Background: two load cells under the foot measure how much weight each shoe of a walking assist carries. Each cell has a stiff plate on top. The rest of the footbed must be made level with these plates, without carrying load into them.

Requirements, with X to the rear and Y to the inner side from the shoe's middle line at the ankle bracket:
- Cell 3.5 mm and plate 1.5 mm high, on a flat bed.
- Plates: 66 x 72 mm centred at (-35, -2) and 60 x 56 mm centred at (132, 0), all corners 20 mm.
- The upper's inside is about 279 mm long, 97 mm wide at the ball and 76 mm at the heel.
- A 1.6 mm lead joins the cells along Y = -8.
- A 40 mm wide bracket curves up at the inner side from Y = 27, between X = -20 and 20. A second lead runs to its rear edge from the front cell, past (5, 7).
- Walking loads, sweat.
- 60 a year, for left and right shoes.

A flat sheet 5 mm thick levels the bed, since cell and plate add up to 3.5 + 1.5 mm. Foam is light and soft underfoot, and a flat outline can be cut from sheet without a mould. Because all cuts go straight through, the same piece turned over fits the other shoe.

The outline stays 0.5 mm inside the upper. Round each plate there is 1 mm of room: if the foam touched a plate, it would carry part of the load past the cell and the reading would be low.

A slot 4 mm wide runs between the two openings for the cells' lead, so the foot never presses on it. At the inner side a larger cut-out clears the bracket's bend. Its slanting edge also leaves a path for the lead that goes up beside the bracket.

The part in build123d (millimetres):

```python
"""Shoe filler. Makes the footbed level round the load plates, and keeps the foot off the cells' leads."""

import functools
import math
from bisect import bisect
from itertools import accumulate
from build123d import *

FOOT_CELL = (32, 32, 3.5)
BRACKET_Y = 47
BRACKET_T = 4
BRACKET_BEND = 20
PLATE_LEVEL = 10
BRACKET_W = 40
FOOT_LEAD = 2.5
UPPER = [(-108, -51, 45, 60, 3), (-38, -55, 47, 66, 2.7), (-5, -53, 43, 86, 2.2), (30, -48, 41, 111, 2.1), (70, -44, 39, 130, 2.4), (105, -42, 39, 141, 2.7), (176, -40, 38, 146, 2.8)]
UPPER_T = 2.5
LAST_WIDEST = 18
FOOT_CELLS = (-35, 132)
LOAD_PLATES = ((66, 72), (60, 56))
LOAD_PLATE_T = 1.5


def polar(r, angle, about=(0, 0)):
    return about[0] + r * math.cos(math.radians(angle)), about[1] + r * math.sin(math.radians(angle))


def slope(line):
    return math.degrees(math.atan2(line[1][1] - line[0][1], line[1][0] - line[0][0]))


BED = PLATE_LEVEL + BRACKET_T


def closed(spans):
    """A face from (start, middle, end) arcs or single points, joined by straight lines."""
    edges = []
    for span, following in zip(spans, spans[1:] + spans[:1]):
        if len(span) == 3:
            edges.append(Edge.make_three_point_arc(*span))
        if math.dist(span[-1], following[0]) > 1e-6:
            edges.append(Edge.make_line(span[-1], following[0]))
    face = Face(Wire(edges))
    return Sketch([face if face.normal_at().Z > 0 else -face])


def cornered(points):
    """A polygon (x, y, r) with each corner rounded by its r."""
    spans = []
    for a, p, b in zip(points[-1:] + points, points, points[1:] + points[:1]):
        r, come, go = (*p, 0)[2], slope((a, p)), slope((p, b))
        turn = (go - come + 180) % 360 - 180
        side = math.copysign(90, turn)
        centre = polar(r, come + side, polar(-r * math.tan(math.radians(abs(turn) / 2)), come, p))
        spans.append([polar(r, come - side + turn * f, centre) for f in (0, 0.5, 1)] if r else [p[:2]])
    return closed(spans)


def box(x0, y0, x1, y1, r=0):
    return cornered([(x0, y0, r), (x1, y0, r), (x1, y1, r), (x0, y1, r)])


def layer(sketch, z0, z1, mode=Mode.ADD, on=Plane.XY):
    """Extrudes a sketch from one level to another."""
    return extrude(on.offset(min(z0, z1)) * sketch, abs(z1 - z0), dir=on.z_dir, mode=mode)


def section(x, y0, y1, z0, z1, n, mid, slope, side):
    """The outline across X at x: y0 to y1 wide at height mid, z0 to z1 high. n: 2 an ellipse, 3 full, 6 nearly square; (above, below) if they differ. Both halves lean in from mid by slope, the draft."""
    y, half, edges = (y0 + y1) / 2, (y1 - y0) / 2, []
    for high, power in zip((z1 - mid, z0 - mid), n if isinstance(n, tuple) else (n, n)):
        if abs(high) < 1e-6:
            edges.append(Edge.make_line((x, y1, mid), (x, y0, mid)))
            continue
        lean = min(slope * abs(high), 0.6 * half)
        turns = [k * math.pi / 400 for k in range(401)]
        rise = [abs(math.sin(t)) ** (2 / power) if 0 < k < 400 else 0 for k, t in enumerate(turns)]
        fine = [Vector(x, y + (half - lean * r) * math.copysign(abs(math.cos(t)) ** (2 / power), math.cos(t)), mid + high * r) for t, r in zip(turns, rise)]
        run = [0, *accumulate((b - a).length for a, b in zip(fine, fine[1:]))]
        spots = [(bisect(run, s := run[-1] * k / 12) - 1, s) for k in range(1, 12)]
        points = [fine[0], *(fine[i] + (fine[i + 1] - fine[i]) * ((s - run[i]) / (run[i + 1] - run[i])) for i, s in spots), fine[-1]]
        ways = [Vector(0, -lean, way * high).normalized() * (run[-1] / 12) for way in (1, -1)]
        edges.append(Edge.make_spline(points, ways, parameters=list(range(13)), scale=False))
    return Wire([edges[side < 0], Edge.make_line((x, y0, mid), (x, y1, mid))] if side else edges)


def rounded(s, depth, how):
    """Rows that close the end s over depth: a "dome", a barrel about "y" or "z" (which narrows at its tip, for draft), or "flat" with an edge of that radius."""
    x, y0, y1, z0, z1, n, mid = s
    y, out = (y0 + y1) / 2, []
    for f in (0.12, 0.2, 0.3, 0.4, 0.5, 0.6, 0.7, 0.8, 0.87, 0.93, 0.97, 0.99, 1):
        fy, fz = {"dome": (f, f), "y": (1, f), "z": (f, 1 - (1 - f) ** 4 * 1.3), "flat": (1, 1)}[how]
        edge = abs(depth) * (1 - f) * (how == "flat")
        out.append((x + depth * (1 - math.sqrt(1 - f * f)), y + (y0 - y) * fy + edge, y + (y1 - y) * fy - edge, mid + (z0 - mid) * fz + edge, mid + (z1 - mid) * fz - edge, n, mid))
    return out


def even(rows):
    """Rows at even steps, on curves that pass through the given ones and never overshoot them: a loft through uneven sections bulges."""
    flat = [(*r[:5], *(r[5] if isinstance(r[5], tuple) else (r[5], r[5])), r[6]) for r in rows]
    steps = [math.hypot(b[0] - a[0], max(abs(v - u) for u, v in zip(a[1:5], b[1:5]))) for a, b in zip(flat, flat[1:])]
    rates = [[(v - u) / h for u, v in zip(a, b)] for a, b, h in zip(flat, flat[1:], steps)]
    slopes = [rates[0], *([2 * p * q / (p + q) if p * q > 0 else 0 for p, q in zip(a, b)] for a, b in zip(rates, rates[1:])), rates[-1]]
    out, count = [], min(max(round(sum(steps) / 15), 20), 40)
    for i in range(count):
        s, k = i * sum(steps) / (count - 1), 0
        while k < len(steps) - 1 and s > steps[k]:
            s, k = s - steps[k], k + 1
        t, h = s / steps[k], steps[k]
        r = [(1 + 2 * t) * (1 - t) ** 2 * a + t * (1 - t) ** 2 * h * p + t * t * (3 - 2 * t) * b + t * t * (t - 1) * h * q for a, b, p, q in zip(flat[k], flat[k + 1], slopes[k], slopes[k + 1])]
        out.append((*r[:5], (r[5], r[6]), r[7]))
    return out


def laid(rows, wall, start, end, past):
    rows = [(*r[:5], r[5] if len(r) > 5 else 2.5, r[6] if len(r) > 6 else (r[3] + r[4]) / 2) for r in rows]
    if wall:
        slope = lambda k, i: (rows[min(k + 1, len(rows) - 1)][i] - rows[max(k - 1, 0)][i]) / (rows[min(k + 1, len(rows) - 1)][0] - rows[max(k - 1, 0)][0])
        rows = [(r[0], *(r[i] + wall * math.hypot(1, slope(k, i)) * (1 if i % 2 else -1) for i in range(1, 5)), *r[5:]) for k, r in enumerate(rows)]
    for way, how in ((1, start), (-1, end)):
        first, rest = (rows[0], rows[1:]) if way > 0 else (rows[-1], rows[-2::-1])
        first = (first[0] + way * (wall if how else -past * bool(wall)), *first[1:])
        rows = ((rounded(first, way * max(how[0] - wall, 1), how[1]) if how else [first]) + rest)[::way]
    return even(rows)


def body(rows, wall=0.0, start=None, end=None, side=0, past=1.0, draft=1.5, at=Plane.XY):
    """A smooth solid along X through rows (x, y0, y1, z0, z1, n, mid); n and mid may be left off; mid = z0 (a flat bottom) is for solid bodies with square or dome ends only.
    start, end: (depth, "dome", "y", "z" or "flat") closes that end inside the first or last x, round or with an edge radius, and the next row lies further in than depth; None cuts it square and leaves it open.
    With wall: the room inside, which runs past an open end. side: 1 or -1 gives only what lies above or below mid; a room then reaches 1 past it, so that a half shell is the one less the other. at: where X, Y and Z lie."""
    rows = [(*r[:6], r[6] - side * bool(wall)) for r in laid(rows, wall, start, end, past)]
    near = [(rows[max(k - 1, 0)], rows[min(k + 1, len(rows) - 1)]) for k in range(len(rows))]
    steep = [min(math.hypot(1, max(abs(b[1] - a[1]), abs(b[2] - a[2])) / (b[0] - a[0])), 4) for a, b in near]
    return Solid.make_loft([at * section(*r, math.tan(math.radians(draft)) * s, side) for r, s in zip(rows, steep)])


@functools.cache
def last(wall=0):
    """The shoe's last; with a wall, the room inside the upper, or a skin over it if that is negative."""
    rows = [(x, y0, y1, -4, top, n, LAST_WIDEST) for x, y0, y1, top, n in UPPER]
    return body(rows, wall, start=(48, "dome"), end=(44, "z"), draft=0)


def last_plan(wall=0, z=LAST_WIDEST):
    return Sketch((Pos(0, 0, -z) * last(wall) & box(-200, -100, 200, 100)).faces())


BRACKET_GAP = (-BRACKET_W / 2 - 0.5, BRACKET_W / 2 + FOOT_LEAD)  # where the bracket and its lead leave the shoe


def load_plate_side(k, more=0):
    length, width = LOAD_PLATES[k]
    return box(-length / 2 - more, -width / 2 - more, length / 2 + more, width / 2 + more, 20 + more)


LOAD_PLATE_AT = [(FOOT_CELLS[0], -2), (FOOT_CELLS[1], 0)]

root, (front, rear) = BRACKET_Y - BRACKET_BEND, BRACKET_GAP
with BuildPart() as filler:
    layer(last_plan(UPPER_T + 0.5, BED), 0, top := FOOT_CELL[2] + LOAD_PLATE_T)
    for k, at in enumerate(LOAD_PLATE_AT):
        layer(Pos(*at) * load_plate_side(k, 1), 0, top, Mode.SUBTRACT)
    layer(box(FOOT_CELLS[0], -10, FOOT_CELLS[1], -6), 0, top, Mode.SUBTRACT)
    layer(cornered([(front, 4), (6, 4), (rear, root - 4), (rear, 60), (front, 60), (front, root)]), 0, top, Mode.SUBTRACT)  # the bracket's bend, and the lead to it

result = filler.part
```
